A servo motor tilts a robot's wrist through a spur gear pair. This is the gear on the motor's shaft.

Distances run from the motor's flange face, in mm.

- Shaft: 19 across, from a shoulder at 16 to its end at 54.5; key 6 wide, standing 2.5 above the shaft; M6 thread in the end for a screw with a 28 mm washer.
- Driven wheel: 50 teeth, module 2, 20°, face from 38 to 56, axis 75 away; the ratio is 2 : 1.
- Another wheel, 84 across, turns on that same axis between 16 and 34. The gear has to pass it on the way in.
- Shaft and gear go in through a hole of 68.
- Torque 9.5 N m at peak, speed up to 4,250 rpm, reversing, greased.
- 400 a year.

Twenty-five teeth of module 2 give the 2 : 1 ratio at 75 mm. The tip circle is 54 mm, so it goes through the 68 mm hole and passes the other wheel with 75 − 27 − 42 = 6 mm to spare.

The teeth must sit at the shaft's far end, so the gear goes on hub first: 22 mm of hub, 32 mm across, then 18 mm of teeth. The full 40 mm length stands 1.5 mm beyond the shaft's end, and the washer clamps the gear against the shoulder, not the shaft.

Tooth force is only 9.5 / 0.025 = 380 N, but it comes at 11 m/s for two shifts, so wear decides: 16MnCr5, hobbed and case-hardened. The bore is ground afterwards. The keyway, 2.8 mm deep, leaves 3.7 mm of hub above it.

The model, in CadQuery:

```python
"""Pitch pinion. Fitted hub first on the pitch motor.

z = 0 is the teeth's free end, 56 from the motor's flange face; z runs toward the motor.
"""

import math
import cadquery as cq


def polar(radius, angle):
    return radius * math.cos(math.radians(angle)), radius * math.sin(math.radians(angle))


LEAD_IN = 0.5
MOTOR_SHAFT = 19
MOTOR_KEY = 6, 2.5
SPUR_MODULE = 2
SPUR_FACE = 18
PINION_LENGTH = 40
PITCH_PINION = 25
BACKLASH = 0.07


def tooth_gap(module, teeth, length, addendum=1.0, dedendum=1.25, backlash=BACKLASH):
    """The gap between two 20 degree involute teeth, centred on +x."""
    pitch, pressure = module * teeth / 2, math.radians(20)
    base, root, tip = pitch * math.cos(pressure), pitch - dedendum * module, pitch + (addendum + 0.15) * module

    def flank(radius, side):
        roll = math.acos(min(base / radius, 1))
        half = (math.pi * module / 2 + backlash) / (2 * pitch) + math.tan(roll) - roll - math.tan(pressure) + pressure
        return polar(radius, side * math.degrees(half))

    middle = 0.6 * base + 0.4 * tip
    return (
        cq.Workplane("XY")
        .moveTo(*flank(root, -1))
        .lineTo(*flank(base, -1))
        .threePointArc(flank(middle, -1), flank(tip, -1))
        .lineTo(tip + module, 0)
        .lineTo(*flank(tip, 1))
        .threePointArc(flank(middle, 1), flank(base, 1))
        .lineTo(*flank(root, 1))
        .close()
        .extrude(length)
    )


tip_radius = SPUR_MODULE * (PITCH_PINION + 2) / 2
hub_radius = 32 / 2
bore_radius = MOTOR_SHAFT / 2

pinion = (
    cq.Workplane("XZ")
    .polyline([
        (bore_radius + LEAD_IN, 0),
        (tip_radius - LEAD_IN, 0),
        (tip_radius, LEAD_IN),
        (tip_radius, SPUR_FACE - LEAD_IN),
        (tip_radius - LEAD_IN, SPUR_FACE),
        (hub_radius, SPUR_FACE),
        (hub_radius, PINION_LENGTH - LEAD_IN),
        (hub_radius - LEAD_IN, PINION_LENGTH),
        (bore_radius + LEAD_IN, PINION_LENGTH),
        (bore_radius, PINION_LENGTH - LEAD_IN),
        (bore_radius, LEAD_IN),
    ])
    .close()
    .revolve(360, (0, 0), (0, 1))
)

# Spur teeth; one is centred on +x
gap = tooth_gap(SPUR_MODULE, PITCH_PINION, SPUR_FACE)
for k in range(PITCH_PINION):
    pinion = pinion.cut(gap.rotate((0, 0, 0), (0, 0, 1), (k + 0.5) * 360 / PITCH_PINION))

# keyway
keyway = cq.Workplane("XY").box(
    bore_radius + MOTOR_KEY[1] + 0.3, MOTOR_KEY[0], PINION_LENGTH, centered=(False, True, False)
)

result = pinion.cut(keyway)
```
